A small air-breathing fuel cell needs a cover that carries its fan and makes all the air pass through the cells, upward, at about 1 litre a second.

Datum: the top of the two end plates, at the stack's centre. The plates are 64 mm wide and 6 mm thick, with 38.7 mm between them, and have pilot holes for 2.2 mm screws at (±26.5, ±22.35). Between them the cells are 58 mm wide and lie 5.5 to 27.5 mm below the datum, with feet 3 mm deeper along both sides; their air channels total 440 mm² and open at top and bottom. Four sleeves, two of them above the cells, run from plate to plate: 4 mm in diameter, at x = ±21, 1.4 to 5.4 mm down. A deck lies 35.5 mm below the datum.

The fan is 40 x 40 x 10 mm, with a 37.4 mm bore and holes on a 32 mm square for 2.9 x 16 mm thread-forming screws. Two 1.6 mm leads must come out near x = 25. The cells reach about 55 C. 2,000 a year.

Air takes the easiest way, so the cover must close the stack's open sides. I use a 2 mm top, 64 by 50.7 mm, with a skirt down each side between the end plates. The skirts reach 27.5 mm, level with the lower ends of the air channels. Air enters under them and through the 5 mm between the cells' feet and the deck, and has hardly any way up but through the cells.

ABS stands 55 C, and one moulding gives top, skirts and bosses. The skirts taper from 2.6 mm to 2 mm for draft; at the root they stand 58.8 mm apart, clearing the cells.

The opening matches the fan's 37.4 mm bore. Four bosses 4.5 mm deep give the fan's screws more thread than the 2 mm top would. They are 5.4 mm wide, because the sleeves start only 0.3 mm beyond them. Four 2.5 mm holes take the cover's own screws, and a 6 mm hole lets both leads out. Left open, that hole would have 24 mm² free round the leads, against the channels' 440 mm², and the fan would draw air in there that misses the cells. So I stop it with a plug of soft EPDM foam, slit to go round the leads, and 8 mm across so that the hole squeezes it tight.

CAD program (FreeCAD, mm):

```python
"""Shroud."""

import math
import FreeCAD as App
import Part
from FreeCAD import Vector

DRAFT = 1
FINE_DRAFT = 0.6  # ribs, bores and tall bosses
PILOT = {1.7: 1.35, 2: 1.6, 2.2: 1.8, 2.9: 2.3}  # holes for thread-forming screws
CLEAR = {1.7: 2, 2: 2.3, 2.2: 2.5, 2.9: 3.2}
CELLS = 13
STACK_Y = -59.5
END_W = 64
END_T = 6
PLATE_T = 2
FILM_T = 0.1
DIFFUSER_T = 0.3
COLLECTOR_T = 0.8
TAB_X = 25.8
MEMBRANE_T = 2 * DIFFUSER_T + FILM_T
CELL_PITCH = PLATE_T + MEMBRANE_T
CORE_L = CELLS * CELL_PITCH + PLATE_T + 2 * COLLECTOR_T
STACK_L = CORE_L + 2 * END_T
STACK_MID = STACK_Y + STACK_L / 2
END_Y = (STACK_Y + END_T / 2, STACK_Y + STACK_L - END_T / 2)
SHROUD_SCREW_X = 26.5
SHROUD_T, SKIRT_T, SKIRT_H, FAN_BOSS_D, FAN_BOSS_H, LEAD_HOLE_D, LEAD_HOLE_Y = 2, 2.6, 27.5, 5.4, 4.5, 6, -5
FAN_P = 32
FAN_BORE = 37.4
FAN_HOLES = [(x * FAN_P / 2, y * FAN_P / 2) for x in (1, -1) for y in (1, -1)]


def tan(degrees):
    return math.tan(math.radians(degrees))


def post(d, z0, z1, at=((0, 0),), draft=DRAFT):
    """Round bosses, d across at z0, that narrow toward z1 (or widen, with a negative draft)."""
    height = abs(z1 - z0)
    near, far = d / 2, d / 2 - height * tan(draft)
    axis = Vector(0, 0, 1 if z1 > z0 else -1)
    if draft:
        return [Part.makeCone(near, far, height, Vector(x, y, z0), axis) for x, y in at]
    return [Part.makeCylinder(near, height, Vector(x, y, z0), axis) for x, y in at]


def bore(d, z0, z1, at=((0, 0),), draft=0):
    """Holes, d across at their mouth z0."""
    return post(d, z0, z1, at, draft)


def rectangle(x, y, length, width, z):
    """A rectangular wire, centred on x, y."""
    a, b = length / 2, width / 2
    corners = [(-a, -b), (a, -b), (a, b), (-a, b), (-a, -b)]
    return Part.makePolygon([Vector(x + dx, y + dy, z) for dx, dy in corners])


def rib(x, y, length, width, root, top, draft=FINE_DRAFT):
    """An upright rib, length by width at its top, that thickens toward its root."""
    more = 2 * abs(top - root) * tan(draft)
    foot = rectangle(x, y, length + more, width + more, root)
    return Part.makeLoft([foot, rectangle(x, y, length, width, top)], True, True)


SHROUD_SCREWS = [(x, y - STACK_MID) for y in END_Y for x in (SHROUD_SCREW_X, -SHROUD_SCREW_X)]

shroud = Part.makeBox(END_W, STACK_L, SHROUD_T, Vector(-END_W / 2, -STACK_L / 2, 0))
shroud = shroud.makeFillet(1, [e for e in shroud.Edges if e.BoundBox.ZLength > SHROUD_T / 2])

solids = []
for side in (1, -1):  # the skirts end above the deck, and the air comes in under them
    solids.append(
        rib(side * (END_W - SKIRT_T) / 2, 0, SKIRT_T - 2 * SKIRT_H * tan(FINE_DRAFT), CORE_L - 0.9, 0, -SKIRT_H)
    )
solids += post(FAN_BOSS_D, 0, -FAN_BOSS_H, FAN_HOLES)
shroud = shroud.fuse(solids).removeSplitter()

holes = bore(FAN_BORE, 0, SHROUD_T)
holes += bore(PILOT[2.9], -FAN_BOSS_H, SHROUD_T, FAN_HOLES, FINE_DRAFT)
holes += bore(CLEAR[2.2], 0, SHROUD_T, SHROUD_SCREWS)
holes += bore(LEAD_HOLE_D, 0, SHROUD_T, [(TAB_X - 1, LEAD_HOLE_Y)])  # stopped round the leads with a foam plug
shroud = shroud.cut(holes)

result = shroud
Part.show(result)
```
